Two round panel sockets, one for power and one for signals, have to be held at the back of a cast robot foot. Each has an M20 × 1.5 body thread 9 mm long and a 26 mm flange, and takes a plug with a 27 mm coupling ring; the foot offers a flat seat 34 × 76 mm with 5.5 mm corners, and in it, from its centre, two 22 mm holes at ±14.5 mm along the length, each ringed by an O-ring of 1.5 mm cord in a seat 1.15 mm deep, and four M3 threads, open to the foot's inside, on a 25 × 66 mm rectangle. Expect splashing water, plugs tightened by hand and the odd tug on a cable, at 300 pieces a year.

A separate plate keeps the socket threads out of the casting, so another socket type that fits the foot's 22 mm holes needs only another plate.

It is cut by laser from 4 mm 5052-H32 sheet, 33 × 75 mm with 5 mm corners, which leaves 0.5 mm round it in the seat. The two M20 × 1.5 holes are tapped afterwards. Four millimetres gives 2.7 turns of thread; the socket's flange, drawn against the outer face, takes a sideways tug.

At 29 mm between centres the coupling rings pass each other with 2 mm to spare, so either plug can be undone alone. The back stays flat and squeezes both O-rings by 0.35 mm. The four M3 screws stand in the corners, where their heads clear the coupling rings by about 6 mm. The O-rings don't stop water that creeps along a thread, and all six threads lead into the foot, so screws and sockets are set with a sealing threadlocker, which also keeps a socket from turning out with its plug.

The model, in OpenSCAD:

```openscad
// Socket plate.

$fn = 96;

CLEARANCE = 3.4;  // M3
PLATE_SIZE = [33, 75, 4];
PLATE_R = 5;
PLATE_HOLES = [25, 66];
SOCKET_SPACING = 29;
SOCKET_THREAD = [20, 1.5];  // diameter, pitch
eps = 0.5;

module on_grid(size) {
    for (i = [-1, 1], j = [-1, 1])
        translate([i * size[0] / 2, j * size[1] / 2, 0])
            children();
}

module socket_places() {
    for (k = [1, -1])
        translate([0, k * SOCKET_SPACING / 2, 0])
            children();
}

module through_hole(d, depth) {
    translate([0, 0, -eps])
        cylinder(d = d, h = depth + 2 * eps);
}

module socket_plate_holes() {
    thick = PLATE_SIZE[2];
    on_grid(PLATE_HOLES) through_hole(CLEARANCE, thick);
    socket_places() through_hole(SOCKET_THREAD[0], thick);
}

module plate() {
    difference() {
        linear_extrude(height = PLATE_SIZE[2])
            offset(r = PLATE_R)
                square([PLATE_SIZE[0] - 2 * PLATE_R, PLATE_SIZE[1] - 2 * PLATE_R], center = true);
        socket_plate_holes();
    }
}

plate();
```
